- Neighbour: a steel core, 48.2 mm outside and 750 mm long, with its outside roughened and primed. It has an accurate bearing seat in each end.
- Datum: the core's axis and mid-length. The running surface is 30 mm from the axis, with run-out of 0.2 mm at most.
- Job: the running surface of an idler roller. Belts, boards and thin sheet drive it by friction and must not be marked.
- Material may run anywhere along the core and must not meet bare steel. Nothing may stand out past the core's ends at ±375 mm.
- Load: 2,000 N spread along the length, rolling at up to 1.5 m/s either way. The ends must not lift.
- Dry indoor air, -10 to 60 °C, with paper dust.
- Quantity: 1,000 a year. Other roller lengths are likely.

The core and the running line leave a wall of (60 − 48.2) / 2 = 5.9 mm, so the open choices are the material, the way it is made and the ends.

I choose polyurethane of 90 Shore A for its wear resistance, and cast it straight onto the primed core. The load is only 2,000 / 750 = 2.7 N per mm of length, and this grade limits flattening while still giving under a sheet. Casting bonds the whole length, and one plain tube mould serves other lengths too. The blank is poured oversize, post-cured, then turned to 60 mm while located in the bearing seats, which makes the surface run true to the bearings.

The cover runs the core's full 750 mm. Under load a square end would bulge outward and begin to peel. Each end therefore keeps a 0.5 mm flat beside the core, then slopes back 0.8 mm over the remaining 5.4 mm of wall. Heating at full load and speed is still to be tested.

The part in OpenSCAD (millimetres):

```openscad
// Cover.

$fn = 96;

ROLLER_D = 60;
LENGTH = 750;
BEVEL_DEPTH = 0.8;  // each end falls away from the core
BEVEL_LAND = 0.5;  // flat beside the core, flush with its end
PIPE_D = 48.3;  // stock size to EN 10220
BOND_STOCK = 0.05;  // comes off the outside as it is roughened to bare steel for the primer
CORE_D = PIPE_D - 2 * BOND_STOCK;

module cover() {
    bevel_width = (ROLLER_D - CORE_D) / 2 - BEVEL_LAND;
    rotate_extrude()
        polygon([
            [CORE_D / 2, -LENGTH / 2],
            [ROLLER_D / 2 - bevel_width, -LENGTH / 2],
            [ROLLER_D / 2, -LENGTH / 2 + BEVEL_DEPTH],
            [ROLLER_D / 2, LENGTH / 2 - BEVEL_DEPTH],
            [ROLLER_D / 2 - bevel_width, LENGTH / 2],
            [CORE_D / 2, LENGTH / 2]
        ]);
}

cover();
```
